In our servo the fast gears lie above a fixed plate and the slow ones below it. This part carries the drive through the plate, turning on a 2 mm steel pin. Heights are from the servo's middle plane.

The plate spans 7.0 to 8.5 mm and has a 7.4 mm hole round the pin. The part is fitted from above, through that hole. Below, it drives a 27-tooth wheel of module 0.6, 10.8 mm away, from 3.3 to 6.0 mm. Above, it is driven by a 30-tooth gear of module 0.5, 17.5 mm away, from 10.9 to 13.4 mm. Both have a 20 degree pressure angle. Thrust faces stand at 3.1 and 13.6 mm, and the cover leaves a radius of 10.6 mm at the top.

It turns at about 2,000 rpm and carries 0.02 N m in a stall. Expect 450,000 a year.

Nine teeth of module 0.6 and forty of module 0.5 follow from the centres. The pinion is 6.4 mm over its tips, so it drops through the 7.4 mm hole, and the wheel, 20.9 mm across, stays above.

In a stall the pinion's teeth carry 0.02 / 0.0027 = 7 N and the wheel's 2 N. Acetal bears that, and at 2,000 rpm its low friction on steel matters more than extra strength.

The pinion's teeth run on to 7.0 mm, 1 mm past their mate. From there a round shank takes over, 6.6 mm in diameter and widening by 1 degree toward the wheel. It is stiffer than teeth would be, and clears the plate's hole by almost 0.4 mm all round.

The 2.2 mm bore is 10.1 mm long. That is only 4.6 times its width, so one core pin forms it right through, held at both ends of the mould so that it stays straight. Two that met half way could leave a step or flash where the steel pin runs, and set the pinion out of line with the wheel.

CAD program (CadQuery, mm):

```python
"""First cluster."""

import math
import cadquery as cq

DRAFT = 1
ADDENDUM, DEDENDUM, BACKLASH, PRESSURE_ANGLE = 0.85, 1.2, 0.2, 20  # stub teeth, in modules
GEAR_BORE = 2.2
MESHES = [(0.9, 20, 13), (0.9, 13, 10), (0.75, 20, 10), (0.6, 27, 9), (0.5, 40, 30), (0.5, 30, 10)]
LAYER_A = (10.9, 13.4)
LAYER_B = (3.3, 6.0)


def polar(start, length, angle):
    return start[0] + length * math.cos(math.radians(angle)), start[1] + length * math.sin(math.radians(angle))


def flank(module, teeth, radius):
    """Half the angle that an involute tooth takes at that radius."""
    base = module * teeth / 2 * math.cos(math.radians(PRESSURE_ANGLE))
    involute = lambda angle: math.tan(angle) - angle
    return math.degrees((math.pi - BACKLASH) / (2 * teeth) + involute(math.radians(PRESSURE_ANGLE)) - involute(math.acos(min(base / radius, 1))))


def toothed(plane, teeth, side):
    """A gear's outline with a tooth on +x. side: (radius, half angle) from root to tip; the last three lie on the flank's arc."""
    outline = plane
    for n in range(teeth):
        rise, fall = ([polar((0, 0), r, 360 * n / teeth + way * angle) for r, angle in side] for way in (-1, 1))
        outline = outline.lineTo(*rise[0]) if n else outline.moveTo(*rise[0])
        if len(side) > 3:
            outline = outline.lineTo(*rise[1])
        outline = outline.threePointArc(*rise[-2:]).lineTo(*fall[-1]).threePointArc(fall[-2], fall[-3])
        if len(side) > 3:
            outline = outline.lineTo(*fall[0])
    return outline.close()


def flank_radii(module, teeth):
    pitch = module * teeth / 2
    root, tip, base = pitch - DEDENDUM * module, pitch + ADDENDUM * module, pitch * math.cos(math.radians(PRESSURE_ANGLE))
    start = base if base > root + 0.1 * module else root
    return [root] * (start > root) + [start, (start + tip) / 2, tip]


def spur(module, teeth, z0, z1):
    side = [(r, flank(module, teeth, r)) for r in flank_radii(module, teeth)]
    return toothed(cq.Workplane("XY", origin=(0, 0, z0)), teeth, side).extrude(z1 - z0)


module, _, teeth = MESHES[3]
neck = LAYER_B[1] + 1

shank = (
    cq.Workplane("XY", origin=(0, 0, neck))
    .circle(module * (teeth + 2) / 2)
    .extrude(LAYER_A[0] - neck, taper=-DRAFT)
)

result = (
    spur(module, teeth, LAYER_B[0], neck)
    .union(shank)
    .union(spur(*MESHES[4][:2], *LAYER_A))
    .faces(">Z")
    .workplane(origin=(0, 0, 0))
    .hole(GEAR_BORE)
)
```
